Sliding along 15 mm soft copper tube, this part presses it into a bending former of 49 mm rim radius, and each of the 4,000 benders made yearly has one. From the pin of the handle that carries it, with x along the tube, the tube's centre lies at y = -30.5 and z = 11 and the former's centre at (0, -78.5); the handle offers a flat seat at y = -17.5 from x = -4 to 89 and z = 0 to 21.5, with a 5 mm spring pin standing 3.5 mm proud at x = 15 and a tapped hole for a countersunk M4 screw at x = 65, both at z = 11. The tube pushes back with up to 2.1 kN at x = 48, and the user needs marks for zero and for a square bend of 48 mm radius measured from either tube end.

Sliding under 2.1 kN would soon wear aluminium, so the shoe is forged in C45 steel and zinc plated. The zinc will wear off the groove, which then wants oil.

The groove has a 7.6 mm radius and wraps 170° of the tube, just under half, so the tube can always leave it. It is straight from x = 2 to 48, where it bears, and eased at both ends so that no edge marks the copper. Beyond x = 48 the floor falls away, by 0.5 mm at the screw, and the screw's head sits 0.8 mm below that, clear of the tube.

Behind the groove 5.4 mm of steel remains, enough for a blind hole 3.8 mm deep over the spring pin. The heel is hollowed to a 49.5 mm radius, which clears the former's rim while the walls still reach down beside the tube. The marks are engraved on top at x = 0, 27.4 and 48.

CAD program (FreeCAD, mm):

```python
"""Shoe."""

import math
import FreeCAD as App
import Part
from FreeCAD import Vector

TUBE_D = 15
BEND_R = 48
TUBE_Z = 11
GROOVE_R = 7.6
LEAD = (35, 25)  # radius and angle by which a groove's end curves away from the tube
STEEL_DRAFT = 5
EDGE_R = 1.5
CORNER_R = 3
SEAT_STOCK = 2.5
TICK_DEPTH = 0.4
DOWEL_D = 5
LINK_L = 78.5
SHOE_Y = -17.5
HEEL_X = -2.5
TOE_X = 87.5
SHOE_T, SHOE_HEEL_X, SHOE_ARC, SHOE_HORN_X, SHOE_TOE = 21, 1, 49.5, 28, (86, -26.5)
SHOE_TOP = TUBE_Z + SHOE_T / 2
SHOE_GROOVE_Y, SHOE_WRAP = BEND_R - LINK_L, 170
SHOE_RUN, TOE_LEAD = (2, 48), (300, 9)  # the tube bears on the straight part only; the floor falls away before the screw
SHOE_MARKS = (0, BEND_R * (math.pi / 2 - 1), BEND_R)  # zero, and a square bend measured from either end of the tube
MARK_Y, MARK_L = -20, (4, 11, 9)
SHOE_SCREW_X, SHOE_SCREW_Y = 65, SHOE_GROOVE_Y + GROOVE_R + 1.3
SHOE_SCREW_HEAD = 8.96
SHOE_SCREW_HOLE, SHOE_SCREW_MOUTH = 4.5, 9.6
HEEL_DOWEL_X, HEEL_DOWEL_PROUD, HEEL_DOWEL_ROOM = 15, 3.5, 0.3  # a spring pin in blind holes holds the heel

X, Y, Z = Vector(1, 0, 0), Vector(0, 1, 0), Vector(0, 0, 1)


def slot(x, length, radius, z):
    """Outline of a slot along Y, with its upper centre at MARK_Y."""
    top, bottom = MARK_Y, MARK_Y - length
    right_low, right_high = Vector(x + radius, bottom, z), Vector(x + radius, top, z)
    left_low, left_high = Vector(x - radius, bottom, z), Vector(x - radius, top, z)
    curves = [
        Part.LineSegment(right_low, right_high),
        Part.Arc(right_high, Vector(x, top + radius, z), left_high),
        Part.LineSegment(left_high, left_low),
        Part.Arc(left_low, Vector(x, bottom - radius, z), right_low),
    ]
    return Part.Wire([c.toShape() for c in curves])


def tick(x, length, z):
    """Engraved vee groove."""
    depth = 0.9 * TICK_DEPTH
    return Part.makeLoft(
        [slot(x, length, TICK_DEPTH, z), slot(x, length, TICK_DEPTH - depth, z - depth)], True, True
    )


def shoe_plan(inset, z):
    """Outline of the forging with its corners rounded, drawn in by the inset."""
    former = Vector(0, -LINK_L, z)
    heel, horn = [
        Vector(x, math.sqrt(SHOE_ARC**2 - x**2) - LINK_L, z) for x in (SHOE_HEEL_X, SHOE_HORN_X)
    ]
    corners = [
        horn,
        Vector(SHOE_TOE[0], SHOE_TOE[1], z),
        Vector(TOE_X + SEAT_STOCK, SHOE_Y + SEAT_STOCK, z),
        Vector(HEEL_X - SEAT_STOCK, SHOE_Y + SEAT_STOCK, z),
        heel,
    ]
    # outward normals of the straight sides, from the horn round to the heel
    normals = [(b - a).cross(Z).normalize() for a, b in zip(corners, corners[1:])]

    def centre_at_arc(corner, normal, side):
        across = (corner - former).dot(normal) - CORNER_R
        along = side * math.sqrt((SHOE_ARC + CORNER_R) ** 2 - across**2)
        return former + normal * across + Z.cross(normal) * along

    centres = [centre_at_arc(horn, normals[0], 1)]
    for corner, n1, n2 in zip(corners[1:-1], normals, normals[1:]):
        centres.append(corner - (n1 + n2) * (CORNER_R / (1 + n1.dot(n2))))
    centres.append(centre_at_arc(heel, normals[-1], -1))

    starts = [(former - centres[0]).normalize()] + normals
    ends = normals + [(former - centres[-1]).normalize()]
    radius = CORNER_R - inset
    rounds = [
        (c + a * radius, c + (a + b).normalize() * radius, c + b * radius)
        for c, a, b in zip(centres, starts, ends)
    ]
    curves = []
    for this, following in zip(rounds, rounds[1:]):
        curves.append(Part.Arc(*this))
        curves.append(Part.LineSegment(this[2], following[0]))
    curves.append(Part.Arc(*rounds[-1]))
    middle = former - (starts[0] + ends[-1]).normalize() * (SHOE_ARC + inset)
    curves.append(Part.Arc(rounds[-1][2], middle, rounds[0][0]))  # clears the former's rim
    return Part.Wire([c.toShape() for c in curves])


def shoe_forging():
    inset = SHOE_T / 2 * math.tan(math.radians(STEEL_DRAFT))
    half = Part.makeLoft([shoe_plan(0, TUBE_Z), shoe_plan(inset, SHOE_TOP)], True, True)
    rim = [e for e in half.Edges if e.BoundBox.ZMin > SHOE_TOP - 0.1]
    half = half.makeFillet(EDGE_R, rim)
    return half.fuse(half.mirror(Vector(0, 0, TUBE_Z), Z))


def groove_section(x):
    """Section of the groove for 15 mm tube, open towards -Y."""
    half = math.radians(SHOE_WRAP / 2)
    lip_y, lip_z = GROOVE_R * math.cos(half), GROOVE_R * math.sin(half)
    end_y, end_z = lip_y - TUBE_D * math.sin(half), lip_z + TUBE_D * math.cos(half)
    origin = Vector(x, SHOE_GROOVE_Y, TUBE_Z)
    lip_low, lip_high = origin + Vector(0, lip_y, -lip_z), origin + Vector(0, lip_y, lip_z)
    end_low, end_high = origin + Vector(0, end_y, -end_z), origin + Vector(0, end_y, end_z)
    arc = Part.Arc(lip_low, origin + Vector(0, GROOVE_R, 0), lip_high).toShape()
    sides = Part.makePolygon([lip_high, end_high, end_low, lip_low])
    return Part.Face(Part.Wire([arc] + sides.Edges))


def countersunk(hole, head, mouth):
    """The seat of an ISO 10642 screw, whose head's face lies at z = 0, below the surface."""
    profile = Part.makePolygon(
        [
            Vector(0, 0, head),
            Vector(mouth / 2, 0, head),
            Vector(mouth / 2, 0, (mouth - head) / 2),
            Vector(hole / 2, 0, (hole - head) / 2),
            Vector(hole / 2, 0, -head),
            Vector(0, 0, -head),
            Vector(0, 0, head),
        ]
    )
    return Part.Face(profile).revolve(Vector(0, 0, 0), Z, 360)


# the forging, machined flat at the seat
seat_stock = Part.makeBox(
    4 * TOE_X, 4 * SEAT_STOCK, 4 * SHOE_T, Vector(-2 * TOE_X, SHOE_Y, TUBE_Z - 2 * SHOE_T)
)
shoe = shoe_forging().cut(seat_stock)

# groove for 15 mm tube: the straight run, then the lead at the heel and at the toe
run = groove_section(SHOE_RUN[0]).extrude(X * (SHOE_RUN[1] - SHOE_RUN[0]))
heel_lead = groove_section(SHOE_RUN[0]).revolve(
    Vector(SHOE_RUN[0], SHOE_GROOVE_Y + LEAD[0], TUBE_Z), Vector(0, 0, -1), LEAD[1]
)
toe_lead = groove_section(SHOE_RUN[1]).revolve(
    Vector(SHOE_RUN[1], SHOE_GROOVE_Y + TOE_LEAD[0], TUBE_Z), Z, TOE_LEAD[1]
)
shoe = shoe.cut(run).cut(heel_lead).cut(toe_lead)

screw = countersunk(SHOE_SCREW_HOLE, SHOE_SCREW_HEAD, SHOE_SCREW_MOUTH)
screw.Placement = App.Placement(
    Vector(SHOE_SCREW_X, SHOE_SCREW_Y, TUBE_Z), App.Rotation(X, 90)
)
dowel = Part.makeCylinder(
    DOWEL_D / 2,
    HEEL_DOWEL_PROUD + HEEL_DOWEL_ROOM,
    Vector(HEEL_DOWEL_X, SHOE_Y, TUBE_Z),
    -Y,
)
shoe = shoe.cut(screw).cut(dowel)

for x, length in zip(SHOE_MARKS, MARK_L):
    shoe = shoe.cut(tick(x, length, SHOE_TOP))

result = shoe.removeSplitter()
Part.show(result)
```
